Screws lock the arm tubes of a drone to their hinges. Each needs a thread inside the tube, where no spanner reaches.

Measured from the tube's axis:
- tube wall from 19 to 20 mm, with a 4.2 mm hole;
- hinge sleeve round it, its outside at 22 mm, where the head of an M4 x 8 screw bears;
- a second screw exactly opposite;
- an 11 mm cable along the middle, which no screw end may touch.

The part is put in by hand through the tube's open end and must not turn while the screw is tightened with 1 N m. It lives in damp air with traces of spray liquid. The yearly need is 7,200.

A plain nut would spin and touch the round wall on two edges only. I give the part a back with the tube's own 19 mm radius, so it lies flat against the wall and cannot turn.

It is 14 mm wide, 10 mm long and 5.5 mm thick at the middle. The screw's tip reaches to 14 mm from the axis and the nut to 13.5 mm, so the tip stays inside the thread. Two opposite nuts leave 27 mm between them for the 11 mm cable.

Tightened with 1 N m, the screw pulls with about 1 / (0.2 x 0.004) = 1.25 kN. Over 5 mm of thread, counting half the cylinder, that is 40 MPa in shear, which 6061-T6 bears easily. The piece is milled and anodised, with the thread masked.

The model, in build123d:

```python
"""Saddle nut. Its back fits the tube, which lies along z, so it needs no spanner."""

from build123d import *

TUBE_D = 40
TUBE_WALL = 1
SADDLE_W, SADDLE_L, SADDLE_T = 14, 10, 5.5  # the lock screw's nut, inside the tube


def rod(start, end, d, mode=Mode.ADD):
    """A round boss or hole from point to point."""
    way = Vector(end) - Vector(start)
    add(Solid.make_cylinder(d / 2, way.length, Plane(start, z_dir=way)), mode=mode)


def bore(start, end, d):
    rod(start, end, d, Mode.SUBTRACT)


r = TUBE_D / 2 - TUBE_WALL
with BuildPart() as part:
    with BuildSketch():
        Circle(r)
        with Locations((0, r)):
            Rectangle(SADDLE_W, 2 * SADDLE_T, mode=Mode.INTERSECT)
    extrude(amount=SADDLE_L / 2, both=True)
    bore((0, 0, 0), (0, r, 0), 4)

result = part.part
```
